This part hangs a desk clamp from the base of a monitor arm. Heights count from the desk top, distances from the column's axis, with "behind" toward the desk's rear edge.

- **Base:** a flat seat 9 mm above the desk, inside a round rim of 46 mm radius that opens to the rear through a notch 73 mm wide. Three M5 tapped holes lie on a 20.3 mm radius, one straight ahead and two at 120° to it. A 1 mm rubber pad lies between this part and the desk.
- **Jaw:** its flat rear face stands 41 mm behind the axis. It has two M8 tapped holes, 36 mm apart, and must bolt on at either 45 or 85 mm below the desk top.
- **Load:** 3.6 kN of clamping force, acting 3 mm behind the axis.

Indoor use, in sight behind the desk. 60,000 a year.

The clamping force passes 38 mm in front of the jaw's face, so this is a bending job. An L of 8 mm S355MC strip, 72 mm wide, fills the height between pad and seat and passes through the notch.

With the jaw in its lower place, the upper pair of 8.4 mm holes is empty and weakens the leg. There the section modulus is (72 - 16.8) x 8² / 6 = 589 mm³, and 3,600 N x 42 mm gives 257 MPa, below the steel's 355.

A progressive die pierces the four jaw holes, notches the strip and bends it. The three 5.5 mm holes for the base screws are narrower than the steel is thick, too slender for a punch, so they are drilled and countersunk afterwards. The inside bend radius is 8 mm, equal to the thickness. The cold-forming grade S355MC bears that, where plain S355 wants about twice the radius. The holes stay clear of the bend. The three base screws are countersunk, because their heads would otherwise stand on the desk. The leg runs 20 mm past the lower holes, so the jaw has something to lean on below its screws. The free corners are rounded to 8 mm, which keeps the front pair inside the rim. Powder coat covers the steel.

The model, in FreeCAD:

```python
"""Clamp bracket."""

import FreeCAD as App
import Part
from FreeCAD import Vector
from math import cos, radians, sin

PAD_T = 1
DESK_EDGE = 33
STEEL_T, CLAMP_W, BEND_R = 8, 72, 8
BRACKET_FRONT, BRACKET_Y, BRACKET_DROP = -31, DESK_EDGE + STEEL_T, 105
BASE_SCREWS = [(20.3 * cos(radians(a)), 20.3 * sin(radians(a))) for a in (30, 150, 270)]
JAW_ROWS = (-45, -85)
JAW_SCREW_X = 18
JAW_HOLE = 8.4

top, back = PAD_T + STEEL_T, BRACKET_Y + STEEL_T
side = -CLAMP_W / 2
bend = Vector(side, BRACKET_Y - BEND_R, PAD_T - BEND_R)
diagonal = Vector(0, cos(radians(45)), sin(radians(45)))

p1 = Vector(side, BRACKET_FRONT, PAD_T)
p2 = Vector(side, BRACKET_Y - BEND_R, PAD_T)
p3 = Vector(side, BRACKET_Y, PAD_T - BEND_R)
p4 = Vector(side, BRACKET_Y, -BRACKET_DROP)
p5 = Vector(side, back, -BRACKET_DROP)
p6 = Vector(side, back, PAD_T - BEND_R)
p7 = Vector(side, BRACKET_Y - BEND_R, top)
p8 = Vector(side, BRACKET_FRONT, top)
profile = Part.Wire([
    Part.LineSegment(p1, p2).toShape(),
    Part.Arc(p2, bend + diagonal * BEND_R, p3).toShape(),
    Part.LineSegment(p3, p4).toShape(),
    Part.LineSegment(p4, p5).toShape(),
    Part.LineSegment(p5, p6).toShape(),
    Part.Arc(p6, bend + diagonal * (BEND_R + STEEL_T), p7).toShape(),
    Part.LineSegment(p7, p8).toShape(),
    Part.LineSegment(p8, p1).toShape(),
])
bracket = Part.Face(profile).extrude(Vector(CLAMP_W, 0, 0))

# Round the corners at the front and at the lower end
corners = []
for edge in bracket.Edges:
    c = edge.CenterOfMass
    on_side = abs(abs(c.x) - CLAMP_W / 2) < 1e-6
    at_end = abs(c.y - BRACKET_FRONT) < 1e-6 or abs(c.z + BRACKET_DROP) < 1e-6
    if on_side and at_end:
        corners.append(edge)
bracket = bracket.makeFillet(8, corners)

# Base screws, countersunk from below
for x, y in BASE_SCREWS:
    pos = Vector(x, y, PAD_T)
    bracket = bracket.cut(Part.makeCylinder(2.75, STEEL_T, pos))
    bracket = bracket.cut(Part.makeCone(5.6, 0, 5.6, pos))

# Jaw screws
for x in (-JAW_SCREW_X, JAW_SCREW_X):
    for z in JAW_ROWS:
        hole = Part.makeCylinder(JAW_HOLE / 2, STEEL_T, Vector(x, BRACKET_Y, z), Vector(0, 1, 0))
        bracket = bracket.cut(hole)

result = bracket
Part.show(result)
```
